One of two facing fingers on a robot's gripper, which picks up small metal parts of up to 3 kg.

Datum: z = 0 is the seat on the swinging jaw, z pointing to the fingertip. y = 0 is the plane where the two fingers' pads meet; this finger lies at negative y. Sizes in mm.

1. The jaw has a groove across its end, 18.06 wide in x and centred on x = 0, with walls 1.5 high. It reaches from y = −1.5 to −13.
2. One M4 screw comes through the jaw at x = 0, y = −7.25, and stands 6 out of the seat.
3. A rubber pad, 8 × 32 × 2, is glued on. Its centre is at x = −5, z = 64.5, and its length leans 9° toward −x.
4. Grip force at the pad: 45 N.
5. It should be light and slim at the tip, and easy to replace.
6. Oil mist; 400 a year.

The grip bends the finger outward, most at the jaw. There 45 N × 63 mm = 2.8 N m acts on a section 18 wide and 10 thick, which gives 2,800 / (18 × 10² / 6) = 9.3 MPa. Milled 6061 is ample, and lighter than steel on a moving jaw.

The inner face is flat at y = −2, so the 2 mm pad ends on the meeting plane. Since strain falls toward the tip, the back tapers from 10 to 6.5 thick. The outline narrows from 18 to 9 and shifts toward −x, following the leaning pad. It ends at z = 81.5, just past the pad.

The 18 wide root fits the jaw's groove, which stops the finger from turning, so one screw is enough. The grip tries to tip the root over its outer edge, 4.75 from the screw: 2,900 / 4.75 ≈ 610 N, well within an M4's clamping force. The thread is 8 deep for the screw's 6.

CAD program (FreeCAD, mm):

```python
"""Right finger. The seat on the jaw lies at z = 220.5 here, not at 0; x and y are as in the brief."""

import FreeCAD as App
import Part
from FreeCAD import Vector

PITCH = {2.5: 0.45, 3: 0.5, 4: 0.7, 5: 0.8, 6: 1, 8: 1.25, 10: 1.5, 12: 1}
JAW_END = 222
JAW_Y = (1.5, 13)
FINGER_TOP, FINGER_END, FINGER_ROOT, FINGER_TIP, FINGER_IN, FINGER_T = 220.5, 302, 18, (-12, -3), 2, (10, 6.5)
FINGER_KNEE = (5, 262)


def finger_outline():
    root = FINGER_ROOT / 2
    points = [(-root, FINGER_TOP), (root, FINGER_TOP), (root, JAW_END + 1), FINGER_KNEE, (FINGER_TIP[1], FINGER_END),
              (FINGER_TIP[0], FINGER_END), (-root, JAW_END + 1)]
    return Part.Face(Part.makePolygon([Vector(x, -FINGER_IN, z) for x, z in points + points[:1]]))


def finger_tap(m, depth):
    mouth = Vector(0, -sum(JAW_Y) / 2, FINGER_TOP)
    thread = Part.makeCylinder(m / 2, depth, mouth)
    drilled = Part.makeCylinder((m - PITCH[m]) / 2, depth + 3 * PITCH[m], mouth)
    return thread.fuse(drilled)


def finger_taper():
    """The metal to take off the outer side, which slopes in towards the tip."""
    taper = (FINGER_T[0] - FINGER_T[1]) / (FINGER_END - FINGER_TOP)
    low, high = FINGER_TOP - 10, FINGER_END + 10
    outside = -FINGER_IN - FINGER_T[0]
    points = [(outside + taper * (low - FINGER_TOP), low), (outside + taper * (high - FINGER_TOP), high),
              (outside - 10, high), (outside - 10, low)]
    side = Part.Face(Part.makePolygon([Vector(-50, y, z) for y, z in points + points[:1]]))
    return side.extrude(Vector(100, 0, 0))


finger = finger_outline().extrude(Vector(0, -FINGER_T[0] - 1, 0))
finger = finger.cut(finger_taper())
finger = finger.cut(finger_tap(4, 8))

result = finger.removeSplitter()
Part.show(result)
```
